A box of vacuum gear rides on a robot's forearm. It needs a floor that closes the box and carries part of what is inside.

Datum: the middle of the floor, x along the forearm.

- Forearm: two milled pads, each 22 mm long and 60 mm wide, with four M5 threads at x ±165, y ±22.
- Box: a sheet hood with an open underside, 310 x 88 mm. Its feet reach to x ±172 and share the four M5 screws.
- Vacuum ejector: two M3 screws from above at (−60, 18) and (0, 18).
- Terminal strip: two M3 screws from above at (88, 18) and (120, 18).
- Both are fitted on the bench, before the floor goes on the arm. Once it is on, only 6 mm stay free underneath.
- Contents under 1 kg, swung at 190°/s. Oil mist.
- 400 a year.

A flat plate is enough, though it must be stiff by itself, as the hood is screwed to it only at the ends. It measures 344 x 90 mm, so it ends level with the hood's feet and stands 1 mm proud along each side, which covers the open underside completely.

The thickness comes from the M3 screws. Ejector and strip are held from above without nuts, so the plate itself is tapped, and 3 mm gives six turns of thread. The same 3 mm spans the 308 mm between the pads with less than 1 kg to carry, which bends it by less than 0.15 mm even if all of it sits in the middle.

Four 5.5 mm holes let the M5 screws pass through hood and floor together into the forearm.

S235 plate is laser-cut with 4 mm corner radii. Its outline is long and handled during fitting, so both edges get a 0.4 mm chamfer on the mill. The four M3 holes are then tapped, and powder coating protects the plate. They are plugged for the coating, as powder would clog so fine a thread.

CAD program (build123d, mm):

```python
"""Valve tray."""

import math
from typing import NamedTuple
from build123d import *

LEAD_IN = 0.5
EDGE_BREAK = 0.4  # on the cut edges of the pieces that are too large to tumble
PITCH = {3: 0.5, 4: 0.7, 5: 0.8, 6: 1, 8: 1.25, 10: 1.5, 12: 1.75, 14: 2, 16: 2}
CLEARANCE = {3: 3.4, 4: 4.5, 5: 5.5, 6: 6.6, 8: 9, 10: 11, 14: 15.5, 16: 17.5}
OUT = (0, 0, 1)


def polar(r, angle, about=(0, 0)):
    return (about[0] + r * math.cos(math.radians(angle)), about[1] + r * math.sin(math.radians(angle)))


def grid(dx, dy, about=(0, 0)):
    return [(about[0] + i * dx / 2, about[1] + j * dy / 2) for i, j in ((1, 1), (-1, 1), (-1, -1), (1, -1))]


def on_z(z, spots=((0, 0),)):
    return [(x, y, z) for x, y in spots]


def corner(a, b, c):
    """The round of radius b[2] in the corner a, b, c: centre, signed radius, and its two ends."""
    here = Vector(*b[:2])
    u, v = (Vector(*a[:2]) - here).normalized(), (Vector(*c[:2]) - here).normalized()
    half = math.radians(u.get_angle(v)) / 2
    centre = here + (u + v).normalized() * b[2] / math.sin(half)
    return centre, math.copysign(b[2], v.cross(u).Z), here + u * b[2] / math.tan(half), here + v * b[2] / math.tan(half)


def path(points):
    """Lines through the points (x, y), rounded at those that have a radius as well."""
    edges, last = [], Vector(*points[0][:2])
    for a, b, c in zip(points, points[1:], [*points[2:], None]):
        if c and len(b) > 2 and b[2]:
            centre, r, start, end = corner(a, b, c)
            edges += [Edge.make_line(last, start), Edge.make_three_point_arc(start, centre + (Vector(*b[:2]) - centre).normalized() * abs(r), end)]
            last = end
        else:
            edges.append(Edge.make_line(last, b[:2]))
            last = Vector(*b[:2])
    return edges


def oblong(dx, dy, r, about=(0, 0)):
    return [(*p, r) for p in grid(dx - 2 * r, dy - 2 * r, about)]


def tangents(outline):
    """For each circle of an outline: the circle, the outward direction where it is reached, and the angle from there to where it is left."""
    out = [math.degrees(math.atan2(b[1] - a[1], b[0] - a[0]) - math.asin((b[2] - a[2]) / math.dist(a[:2], b[:2]))) - 90 for a, b in zip(outline, outline[1:] + outline[:1])]
    return [(c, out[k - 1], (out[k] - out[k - 1]) % 360 - 360 * (c[2] < 0)) for k, c in enumerate(outline)]


def shape(outline, grow=0.0):
    """The face within an outline."""
    arcs = [[polar(c[2] + grow, start + sweep * f, c) for f in (0, 0.5, 1)] for c, start, sweep in tangents(outline)]
    return Face(Wire([e for a, b in zip(arcs, arcs[1:] + arcs[:1]) for e in (Edge.make_three_point_arc(*a), Edge.make_line(a[2], b[0]))]))


def profile_face(points):
    return Face(Wire(path([*points, points[0]])))


def spun(points):
    """The solid of a profile (radius, z) about Z."""
    return Solid.revolve(Plane.XZ * profile_face(points), 360, Axis.Z)


class Holes(NamedTuple):
    """Like holes, with their mouths at the points "at" of a face that looks along "way". kind: plain, tapped, seat (H7, with a lead-in) or sunk (countersunk)."""
    d: float
    depth: float
    at: list
    way: tuple = OUT
    kind: str = "plain"
    counterbore: tuple = ()
    pitch: float = 0
    point: float = 0  # the drill's point stays under the floor

    def places(self, height=0.0):
        return [Location(Plane(Vector(p) + Vector(self.way) * height, z_dir=self.way)) for p in self.at]

    def lead(self):
        return self.pitch or PITCH[self.d]

    def core(self):
        """The tap drill."""
        return round(self.d - self.lead() + 0.01, 1)

    def threads(self):
        return [thread(self.d, p, Vector(p) - Vector(self.way) * self.depth, pitch=self.lead()) for p in self.at]


def thread(d, start, end, male=False, pitch=0):
    return {"male": male, "d": d, "pitch": pitch or PITCH[d], "from": tuple(start), "to": tuple(end)}


def sunk_d(d):
    """The countersink for the ISO 10642 screw of a clearance hole d."""
    return 2.24 * next(m for m, hole in CLEARANCE.items() if hole == d)


def drill(*features):
    tools = []
    for h in features:
        r, over = h.d / 2, 1.5
        wall = [(r, over), (r, -h.depth)]
        if h.kind == "tapped":
            wall += [(h.core() / 2, -h.depth), (h.core() / 2, -h.depth - 3 * h.lead())]
        elif h.kind in ("seat", "sunk"):
            mouth = LEAD_IN if h.kind == "seat" else sunk_d(h.d) / 2 - r
            wall[:1] = [(r + mouth + 0.3, 0.3), (r, -mouth)]
        elif h.counterbore:
            wall[:1] = [(h.counterbore[0] / 2, over), (h.counterbore[0] / 2, -h.counterbore[1]), (r, -h.counterbore[1])]
        tool = spun([(0, wall[0][1]), *wall, (0, wall[-1][1] - h.point)])
        tools += [place * tool for place in h.places()]
    if tools:
        add(tools, mode=Mode.SUBTRACT)


def plate(face, t, *features, edge=0.0):
    """A flat piece t thick, with its holes; edge: the chamfer round both faces."""
    with BuildPart() as piece:
        extrude(face, amount=t, dir=OUT)
        if edge:
            chamfer(piece.edges().filter_by(Plane.XY), edge)
        drill(*features)
    return piece.part


VALVE_BOX = (310, 88, 88)
VALVE_BOX_FOOT = 17
TRAY_T = 3
TRAY_BOLTS = grid(VALVE_BOX[0] + VALVE_BOX_FOOT + 3, 44)
SWITCH_WINDOW = (-30, 40, 36, 60)
EJECTOR_AT, EJECTOR_PITCH = (SWITCH_WINDOW[0], 18), 60
TERMINALS_AT, TERMINALS_PITCH = (104, 18), 32
TRAY_OUTLINE = oblong(VALVE_BOX[0] + 2 * VALVE_BOX_FOOT, VALVE_BOX[1] + 2, 4)
TRAY_HOLES = Holes(5.5, TRAY_T, on_z(TRAY_T, TRAY_BOLTS))
TRAY_THREADS = Holes(3, TRAY_T, on_z(TRAY_T, [(EJECTOR_AT[0] + side * EJECTOR_PITCH / 2, EJECTOR_AT[1]) for side in (-1, 1)]), kind="tapped")
TRAY_TERMINAL_THREADS = Holes(3, TRAY_T, on_z(TRAY_T, [(TERMINALS_AT[0] + side * TERMINALS_PITCH / 2, TERMINALS_AT[1]) for side in (-1, 1)]), kind="tapped")

result = plate(shape(TRAY_OUTLINE), TRAY_T, TRAY_HOLES, TRAY_THREADS, TRAY_TERMINAL_THREADS, edge=EDGE_BREAK)
```
